On the side of a robot's wrist, three spur gears run in grease and need a lid; 500 a year are wanted. The datum is the joint plane, with x and y from the first gear's axis. Two gears 72 mm across sit at (0, 0) and (96, 0), and one of 48 mm at (48, 29). Screw heads on their shafts reach 23 mm above the plane. The housing's face runs from x = -66 to 144 and y = -66 to 66, with M5 threads at (-56, 0), (-8, ±56), (60, -55), (120, -52) and (112, 54). The lid also carries a hose clamp on two M6 screws at (70, 0) and (122, 0), an M10 guide bar at (-24, 0), and openings to fill and drain grease. The hoses pull with 300 N at most. Weld spatter lands on it.

The lid is a shallow box with an uneven outline, so I cast it in A356. At 500 a year a sand pattern is enough; a metal die wouldn't pay.

The inside follows the three gears with more than 2.5 mm of room. Its roof lies at 25 mm, 2 mm above the screw heads. The roof is 5 mm thick and the flange 6 mm.

Five solid bosses carry threads: two M6 for the clamp, 15 mm deep, and one M10 and two M8 for guide bar and grease plugs, 11 mm deep. They are two to three times as thick as the roof that feeds them, and would shrink where the threads are cut. The foundry therefore lays a chill on each boss.

All five threads go through into the grease. That gives full thread depth, but the screws and the bar must be set with thread lock, and the plugs with sealant. Only the joint face is milled.

The part in FreeCAD (millimetres):

```python
"""Gear cover."""

import math
import FreeCAD as App
import Part
from FreeCAD import Vector

STOCK = 3  # on cast faces that are machined
DRAFT = 1.5
CLEAR = {3: 3.4, 4: 4.5, 5: 5.5, 6: 6.6, 8: 9, 10: 11, 12: 13.5, 16: 17.5, 20: 22}
UP, DOWN = Vector(0, 0, 1), Vector(0, 0, -1)


def outline(corners, z, inset=0):
    """A flat wire at height z through rounded corners (x, y, radius), moved inwards by inset."""
    arcs = []
    for i, (x, y, radius) in enumerate(corners):
        before, after = corners[i - 1], corners[(i + 1) % len(corners)]
        corner = Vector(x, y, z)
        back = (Vector(before[0], before[1], z) - corner).normalize()
        ahead = (Vector(after[0], after[1], z) - corner).normalize()
        half = back.getAngle(ahead) / 2
        middle = (back + ahead).normalize()
        centre = corner + middle * (radius / math.sin(half))
        reach = radius / math.tan(half)
        points = (corner + back * reach, centre - middle * radius, corner + ahead * reach)
        arcs.append([centre + (p - centre) * ((radius - inset) / radius) for p in points])
    edges = []
    for arc, following in zip(arcs, arcs[1:] + arcs[:1]):
        edges.append(Part.Arc(*arc).toShape())
        edges.append(Part.LineSegment(arc[2], following[0]).toShape())
    return Part.Wire(edges)


def slab(corners, start, end, taper, blend=0):
    """A drafted block from z = start to z = end; blend rounds the edges of its top."""
    inset = (end - start) * math.tan(math.radians(taper))
    block = Part.makeLoft([outline(corners, start), outline(corners, end, inset)], True, True)
    if blend:
        block = block.makeFillet(blend, [e for e in block.Edges if e.CenterOfMass.z > end - 0.01])
    return block


def boss(face, radius, height):
    """A boss with its top at face; radius is that of its foot."""
    return Part.makeCone(radius, radius - 1, height, face - UP * height)


def through_holes(at, d, depth, direction=DOWN):
    return [Part.makeCylinder(d / 2, depth + 1.2, p - direction * 0.2, direction) for p in at]


CLAMP_SCREWS = [(-26, 0), (26, 0)]
TRANSFER_X = 96
LEG = [(-66, -66, 60), (144, -62, 30), (144, 62, 30), (-66, 66, 60)]
GEAR_COVER_SCREWS = [(-56, 0), (-8, 56), (-8, -56), (60, -55), (120, -52), (112, 54)]
GEAR_COVER_FLANGE = 6
GREASE_FACES, GUIDE_FACE = [Vector(48, -24, 36), Vector(20, 24, 36)], Vector(-24, 0, 36)
WRIST_CLAMP = Vector(TRANSFER_X, 0, 40)  # the hose clamp's seat; it keeps the hoses at the side of the wrist, out of its crook
CLAMP_FACES = [WRIST_CLAMP + Vector(x, y, 0) for x, y in CLAMP_SCREWS]
GEAR_COVER_CUTS = {
    "joint face": [Part.makeBox(218, 140, STOCK + 1, Vector(-70, -70, -STOCK - 1))],
    "screw holes": through_holes([Vector(x, y, 0) for x, y in GEAR_COVER_SCREWS], CLEAR[5], GEAR_COVER_FLANGE, UP),
    "grease threads": through_holes(GREASE_FACES, 8, 11),
    "guide thread": through_holes([GUIDE_FACE], 10, 11),
    "clamp threads": through_holes(CLAMP_FACES, 6, 15),
}


def gear_cover_outside():
    flange = slab(LEG, -STOCK, GEAR_COVER_FLANGE, DRAFT)
    dome = slab(
        [(-46, -46, 42), (142, -46, 42), (142, 39, 40), (48, 63, 36), (-46, 39, 40)],
        GEAR_COVER_FLANGE, 30, 2 * DRAFT, blend=7,
    )
    bosses = [boss(face, 12, 7) for face in (*GREASE_FACES, GUIDE_FACE)]
    bosses += [boss(face, 9, 11) for face in CLAMP_FACES]
    return flange.fuse(dome).fuse(bosses).removeSplitter()


def gear_cover_room():
    inside = [(-40.5, -40.5, 37), (136.5, -40.5, 37), (136.5, 34.5, 35), (48, 57.5, 30), (-40.5, 34.5, 35)]
    return slab(inside, -STOCK, 25, 2 * DRAFT, blend=3)


outside = gear_cover_outside()
room = gear_cover_room()
cuts = GEAR_COVER_CUTS

part = outside.cut(room)
for tools in cuts.values():
    part = part.cut(tools)

result = part
Part.show(result)
```
